Job: first reduction of a planer's roller feed. A ribbed belt (PJ section, three ribs at 2.34 mm) comes from a 20 mm pulley at 8,300 rpm; this pulley must turn a steel pinion at 1,250 to 1,400 rpm.

Axial sizes start at the inner end of the pinion's seat:

- Pinion seat: Ø20.06, knurled, 17 mm long.
- Middle of the feed belt at 11 mm.
- Another belt runs behind the pulley. Farther than 31 mm from the axis, everything must stay outboard of 4.9 mm.
- Torque 0.44 N m, always in one direction.
- Wood dust; run-out matters, as it shakes the belt.
- 4,000 a year.

I drew the pulley 138 mm across. The belt's cord runs about 1.2 mm outside both rims, so the ratio is 140.4 / 22.4 = 6.27 and the pinion turns at 1,320 rpm, in the middle of the speed range. By the rims alone, 126 mm would seem to do, with a ratio of 6.3; but its true ratio is 128.4 / 22.4 = 5.73, and the pinion would turn at about 1,450 rpm, 50 rpm too fast. At the same centres the larger pulley takes a belt 24 mm longer, and I ask the belt's designer for one of 534 mm. The axle of the gear that the pinion drives stays 3.6 mm clear of the rim, and about 1.7 mm clear of the belt's back. The belt pulls with only 0.44 / 0.070 = 6.3 N. Stiffness and true running matter more than strength.

At this size a steel disc would be heavy and mostly turned to swarf. I die-cast it in A380 with a 3 mm web and six 26 mm holes. Bore, rim and grooves are then turned in one chucking, so the grooves run true to the bore.

The rim is 10 mm wide, from 6 to 16 mm, which clears the belt behind it by just over 1 mm. The hub, 29 mm across, carries on inward past that belt and uses the full 17 mm of the seat. Its 20 mm bore is pressed over the knurl, so no key or screw is needed.

The grooves are 2.3 mm deep in a 5 mm rim, which leaves 2.7 mm under them.

The part in CadQuery (millimetres):

```python
"""Feed pulley. z = 0 is the middle of the feed belt, 11 mm from the inner end of the pinion's seat; z points outward."""

import math
import cadquery as cq

RIB_PITCH, RIB_DEPTH, RIB_ROOT, RIB_ANGLE = 2.34, 2.3, 0.4, 40  # belt section PJ
FEED_D = 138  # a ratio of 6.27 to the 20 mm pulley, taken at the belt's cord, 1.2 mm outside both rims
FEED_RIBS = 3
PINION_HUB = 20
FEED_WIDE = 12
FEED_HUB = 17


def revolved(points, hollow=False):
    if not hollow:
        points = [(0, points[0][1]), *points, (0, points[-1][1])]
    return cq.Workplane("XZ").polyline(points).close().revolve(360, (0, 0, 0), (0, 1, 0))


def rib_places(middle, count):
    return [middle + (k - (count - 1) / 2) * RIB_PITCH for k in range(count)]


def belt_grooves(d, middle, count):
    r, half = d / 2, RIB_ROOT / 2 + (RIB_DEPTH + 0.2) * math.tan(math.radians(RIB_ANGLE / 2))
    return [
        revolved(
            [
                (r + 0.2, z - half),
                (r + 0.2, z + half),
                (r - RIB_DEPTH, z + RIB_ROOT / 2),
                (r - RIB_DEPTH, z - RIB_ROOT / 2),
            ],
            hollow=True,
        )
        for z in rib_places(middle, count)
    ]


def spoked(rim, rim_wide, hub, hub_wide, web, hole):
    """A wheel's body about z = 0: rim (outer, inner radius), hub radius, and a web with six holes."""
    half = [
        (hub - 0.4, hub_wide / 2),
        (hub, web / 2),
        (rim[1] - 0.3, web / 2),
        (rim[1], rim_wide / 2),
        (rim[0], rim_wide / 2),
    ]
    wheel = revolved(half + [(r, -z) for r, z in reversed(half)])
    cutter = revolved([(hole / 2 + 0.15, web / 2), (hole / 2, 0), (hole / 2 + 0.15, -web / 2)]).val()
    holes = (
        cq.Workplane("XY")
        .polarArray((rim[1] + hub) / 2, 0, 360, 6)
        .eachpoint(lambda loc: cutter.moved(loc))
    )
    return wheel.cut(holes)


def feed_pulley_body():
    hub = PINION_HUB / 2 + 4.5
    body = spoked((FEED_D / 2, FEED_D / 2 - 5), FEED_WIDE - 2, hub, FEED_WIDE, 3, 26)
    return body.union(revolved([(hub - 0.6, FEED_WIDE / 2 - FEED_HUB), (hub - 0.4, -FEED_WIDE / 2)]))


pulley = feed_pulley_body()
for groove in belt_grooves(FEED_D, 0, FEED_RIBS):
    pulley = pulley.cut(groove)
pulley = pulley.cut(cq.Workplane("XY").circle(PINION_HUB / 2).extrude(FEED_HUB, both=True))

result = pulley
```
